- Carries the blades of a blower wheel, 315 mm in outside diameter, and drives them from the hub.
- Datum: shaft axis and the hub's step, which faces the inlet.
- Hub: 49.95 mm nose in front of the step, joined from behind.
- Blades: 38, equally spaced. Their rear ends rest on a flat plane 10 mm behind the step, toward the motor.
- Each blade ends in a 4 mm long tab, 7.5 mm wide and 1.2 mm thick, curved so that it fills 1.8 mm of depth. Tabs centre at about 150 mm radius and lie 30° from radial. They are fixed from behind.
- Air arrives along the shaft and must turn outward into the blades.
- Speed 1,420 rpm; starting torque 23 N·m; each blade pulls outward with 54 N, shared by its two ends.
- Damp air; 400 a year.

Hub and blades seat on planes 10 mm apart, so the disc can't be flat. I use the difference: in 3 mm sheet the centre rises 13 mm toward the inlet, in two short steps with a shallow cone between them, all between 38 and 122 mm radius. The slope guides air outward, and the dished form is stiffer than a flat disc.

Spinning suits this shape at 400 a year, since it needs only a former. The sheet is DC01, which forms well, and the turns are rounded to 8 mm at mid-thickness. The blank keeps a margin to hold it by. Bore, slots and rim are then cut in one set-up, so the blades stand true to the hub.

Straight slots of 9.2 × 2 mm accept the curved tabs with 0.1 mm on each side, and they are simple to mill. The tabs come 1 mm through the back, where they are welded away from the air. The 50 mm bore is a close fit on the hub's nose. Bare DC01 rusts in damp air, so the whole wheel is painted after welding.

CAD program (CadQuery, mm):

```python
"""Back disc. Built from the back of its flat centre, with +z toward the motor."""

from math import cos, radians, sin, sqrt, tan
import cadquery as cq

WHEEL_D = 315
DISC_T = 3
DISH = [(38, 0), (46, 5), (115, 9), (122, 13)]  # radius and depth of each turn of the raised centre
DISH_R = 8
BLADES, BLADE_PHASE = 38, 8
BLADE_T = 1.2
BLADE_R, BLADE_ARC = 12, 98
BLADE_CENTRE = (
    (BLADE_R + BLADE_T / 2) * sin(radians(BLADE_ARC / 2)),
    (BLADE_R + BLADE_T / 2) * cos(radians(BLADE_ARC / 2)),
)
BLADE_LEAN = 30
BLADE_ROOT_R = 140
TAB_W = 7.5
SLOT_L, SLOT_W = 9.2, 2
SLOT_AT = (
    BLADE_CENTRE[0],
    BLADE_CENTRE[1] - (BLADE_R + BLADE_T + sqrt(BLADE_R ** 2 - (TAB_W / 2) ** 2)) / 2,
)
DISC_BORE = 50


def dish_bends(side):
    """Start and end of each bend, at a distance to one side of the middle of the sheet."""
    turns = [(DISC_BORE / 2, 0), *DISH, (WHEEL_D / 2, DISH[-1][1])]
    middle = [cq.Vector(r, z - DISC_T / 2) for r, z in turns]
    bends = []
    for before, turn, after in zip(middle, middle[1:], middle[2:]):
        d_in = (turn - before).normalized()
        d_out = (after - turn).normalized()
        setback = DISH_R * tan(d_in.getAngle(d_out) / 2)
        start = turn - d_in * setback + cq.Vector(-d_in.y, d_in.x) * side
        end = turn + d_out * setback + cq.Vector(-d_out.y, d_out.x) * side
        bends.append(((start.x, start.y), (end.x, end.y)))
    return bends


def blade_slots():
    slot = cq.Workplane("XY").center(*SLOT_AT).slot2D(SLOT_L, SLOT_W).extrude(DISC_T).val()
    lean = cq.Location((0, 0, 0), (0, 0, 1), BLADE_LEAN)
    return (
        cq.Workplane(cq.Plane(origin=(0, 0, DISH[-1][1]), xDir=(1, 0, 0), normal=(0, 0, -1)))
        .polarArray(BLADE_ROOT_R, BLADE_PHASE, 360, BLADES)
        .eachpoint(lambda seat: slot.moved(seat * lean), useLocalCoordinates=True)
    )


profile = cq.Workplane("XZ").moveTo(DISC_BORE / 2, -DISC_T)
for start, end in dish_bends(-DISC_T / 2):
    profile = profile.lineTo(*start).tangentArcPoint(end, relative=False)
profile = profile.lineTo(WHEEL_D / 2, DISH[-1][1] - DISC_T).lineTo(WHEEL_D / 2, DISH[-1][1])
for start, end in reversed(dish_bends(DISC_T / 2)):
    profile = profile.lineTo(*end).tangentArcPoint(start, relative=False)
profile = profile.lineTo(DISC_BORE / 2, 0).close()

disc = profile.revolve(360, (0, 0, 0), (0, 1, 0)).cut(blade_slots())

result = disc
```
